The tower's cover is split into a front and a rear shell of 3 mm ABS. Along each side they meet edge to edge with a 0.5 mm gap, and thin edges like that will wander. I want a piece behind each seam that keeps both shells level. The front shell stays on for good; technicians take the rear one off for service.

Both shells taper away from the seam by 3 degrees, so their inner faces meet at an angle of 6 degrees. The straight part of the seam is about 380 mm long. The rear shell has three 4.5 mm holes, 12 mm behind the seam: one 160 mm above the middle, one 40 below and one 160 below. From 7 mm below the middle to 135 above it, the rear shell widens into a housing and has no wall at the seam. Screws come from outside, and their M4 nuts have 15 mm discs that get glued on. Left and right seams mirror each other. 240 a year.

One side is permanent and the other comes off, so the strip is glued to the front shell and the rear shell screws onto it. ABS glues well to ABS. A piece with one slight bend needs no mould: it is cut from 3 mm sheet and bent hot over a form.

The bend is 6 degrees, so each leg lies flat on its own shell. Only at the housing, for about 140 mm, does the rear leg stand free; all three screws sit where it has the shell behind it. The front leg is 18 mm wide for glue. The rear leg is 22 mm, because a 15 mm nut disc centred 12 mm behind the seam reaches to 19.5. At 356 mm the strip backs almost the whole straight seam.

It has four holes, at 40 and 160 mm either side of the middle, though each seam uses only three. With the fourth, the strip can be turned end for end and fits both sides of the tower.

The part in build123d (millimetres):

```python
"""Seam strip."""

from math import cos, radians, sin
from build123d import *

WALL = 3  # all formed ABS covers
CLEAR = {3: 3.4, 4: 4.5, 5: 5.5, 6: 6.6, 8: 9, 12: 13}
SIDE_DRAFT = 3
LAP = (18, 22)
LAP_R = 30
SEAM_L = 356
SEAM_SCREWS = (40, 160)
SEAM_SCREW_Y = 12
SEAM_LEG = Rot(0, -2 * SIDE_DRAFT, 0)


def holes(points, d, plane=Plane.XY, depth=None):
    """Plain holes in the part being built: through, or to a depth on both sides of the plane."""
    with Locations(*[plane.location * Pos(*p) for p in points]):
        Hole(d / 2, depth)


def near(shapes, *points):
    return [min(shapes, key=lambda s: (s.center() - Vector(p)).length) for p in points]


def bent(points, t, r):
    """Section of a bent sheet: its face to the right of the way runs through the corners, and r is the inside radius."""
    ways = [(Vector(b) - Vector(a)).normalized() for a, b in zip(points, points[1:])]
    lefts = [Vector(-w.Y, w.X) for w in ways]
    pairs = list(zip(lefts[:1] + lefts, lefts + lefts[-1:]))
    other = [Vector(p) + (a + b) * (t / (1 + a.dot(b))) for p, (a, b) in zip(points, pairs)]
    face = Face(Wire.make_polygon([*map(Vector, points), *other[::-1]]))
    for k in range(1, len(points) - 1):
        radii = (r + t, r) if ways[k - 1].cross(ways[k]).Z > 0 else (r, r + t)
        for corner, radius in zip((points[k], other[k]), radii):
            face = face.fillet_2d(radius, near(face.vertices(), corner))
    return face


def lap_strip(length, draft):
    """Lies behind the tower's seam: glued to the front shell at z = 0, with the rear shell on its bent leg."""
    front, rear = LAP
    section = bent([(-front, 0), (0, 0), (rear * cos(radians(2 * draft)), rear * sin(radians(2 * draft)))], WALL, LAP_R)
    with BuildPart() as p:
        extrude(Plane.XZ * section, length / 2, both=True)
    return p.part


blank = lap_strip(SEAM_L, SIDE_DRAFT)
with BuildPart() as p:
    add(blank)
    holes([(SEAM_SCREW_Y, side * run) for side in (-1, 1) for run in SEAM_SCREWS], CLEAR[4], Plane(SEAM_LEG))

result = p.part
```
